- Closes the battery bay in the underside of a small floor robot; the customer opens it with a household screwdriver.
- Datum: floor level, on the bay's centreline; x along the bay, z up.
- Opening in the 1.8 mm base plate (z 8 to 9.8): x −49 to 40, 25.4 wide, corner radius 0.8.
- Beyond the x −49 edge, over the plate, a pocket 13 wide runs to x −53, z 9.8 to 11.6.
- Above the opening the bay itself is smaller: x −43.5 to 37.5, 21 wide. The ledge round it faces down at z 9.8; the pocket cuts into it as far as x −45.5.
- At the other end a recess 12 wide runs to x 54. A boss for a 2.6 mm tapping screw faces down in it at x 44, z 12.8.
- Above lies a cell of Ø18.4 × 69, 36 g, its lowest line at z 11.2. A 2 mm foam pad, 50 × 10, goes between.
- Nothing may hang below z 8.
- A carton drop of 50 g makes the cell push outward with 18 N.
- 200,000 a year.

One screw should be enough, so the far end hooks. A tongue 12 mm wide reaches 1.8 mm over the edge of the base plate. The hatch goes in tilted, tongue first, and swings shut.

At the other end an 11 mm wide ear carries a hollow post up to the boss at z 12.8. The screw head sits inside it, above the underside, and tightening clamps post to boss without bending the plate.

The plate is 1.8 mm ABS, flush with the base, with at least 0.3 mm of gap round it. The cell's 18 N acts between two distant supports, so two ribs 2 mm high run along the inside, clear of the round cell, and about double the stiffness. The drop still needs a test. The foam pad is squeezed by 0.6 mm and stops rattling.

It is injection moulded. The tongue's underside is formed from the outside half of the mould, so no slide is needed. There is also a 2.2 × 18 mm slot near the tongue.

CAD program (CadQuery, mm):

```python
"""Battery hatch."""

import cadquery as cq

WALL = 1.8
DRAFT = 1
PAN = 8  # floor clearance
PAN_TOP = PAN + WALL
CLEAR_D = 2.9
HATCH_X0 = -49
HATCH_X1 = 40
HATCH_W = 25.4
HATCH_SCREW_X = 44
EAR_W = 11
EAR_TOP = 12.8
HATCH_SLOT_X = -44.6
TONGUE_W = 12
BAY_X0 = -43.5
BAY_X1 = 37.5


def post(d, z0, z1, draft=0.6):
    """A round boss or hole of diameter d at z0, narrowing toward z1."""
    return cq.Workplane("XY", origin=(HATCH_SCREW_X, 0, z0)).circle(d / 2).extrude(z1 - z0, taper=draft)


gap = 0.3
plate = (
    cq.Workplane("XY", origin=((HATCH_X0 + HATCH_X1) / 2, 0, PAN_TOP))
    .placeSketch(cq.Sketch().rect(HATCH_X1 - HATCH_X0 - 2 * gap, HATCH_W - 2 * gap).vertices().fillet(0.6))
    .extrude(-WALL, taper=DRAFT)
)

ear_x0 = HATCH_X1 - 2
ear_x1 = HATCH_SCREW_X + EAR_W / 2
ear = (
    cq.Workplane("XY", origin=((ear_x0 + ear_x1) / 2, 0, PAN_TOP))
    .placeSketch(cq.Sketch().rect(ear_x1 - ear_x0, EAR_W).vertices(">X").fillet(EAR_W / 2 - 0.1))
    .extrude(-WALL, taper=DRAFT)
)

slot = cq.Workplane("XY", origin=(HATCH_SLOT_X, 0, PAN)).rect(2.2, 18).extrude(WALL, taper=DRAFT)

# The tongue that hooks over the base plate, and two stiffening ribs
tongue = (
    cq.Workplane("XZ")
    .polyline(
        [
            (HATCH_X0 + gap, PAN_TOP),
            (HATCH_X0 + 2.2, PAN_TOP),
            (HATCH_X0 + 1.8, PAN_TOP + 1.6),
            (HATCH_X0 - 1.6, PAN_TOP + 1.6),
            (HATCH_X0 - 1.8, PAN_TOP + 0.6),
            (HATCH_X0 - 1, PAN_TOP + 0.15),
            (HATCH_X0 + gap, PAN_TOP + 0.15),
        ]
    )
    .close()
    .extrude(TONGUE_W / 2, both=True)
)

hatch = (
    plate.union(ear)
    .union(post(9, PAN_TOP, EAR_TOP, 2))
    .cut(post(5.8, PAN, EAR_TOP - 1.6, 2))
    .cut(post(CLEAR_D, PAN, EAR_TOP, 0))
    .cut(slot)
    .union(tongue)
)
for y in (8.5, -9.6):
    rib = (
        cq.Workplane("XY", origin=((BAY_X0 + BAY_X1) / 2, y + 0.55, PAN_TOP))
        .rect(BAY_X1 - BAY_X0 - 6, 1.1)
        .extrude(2, taper=DRAFT)
    )
    hatch = hatch.union(rib)

result = hatch
```
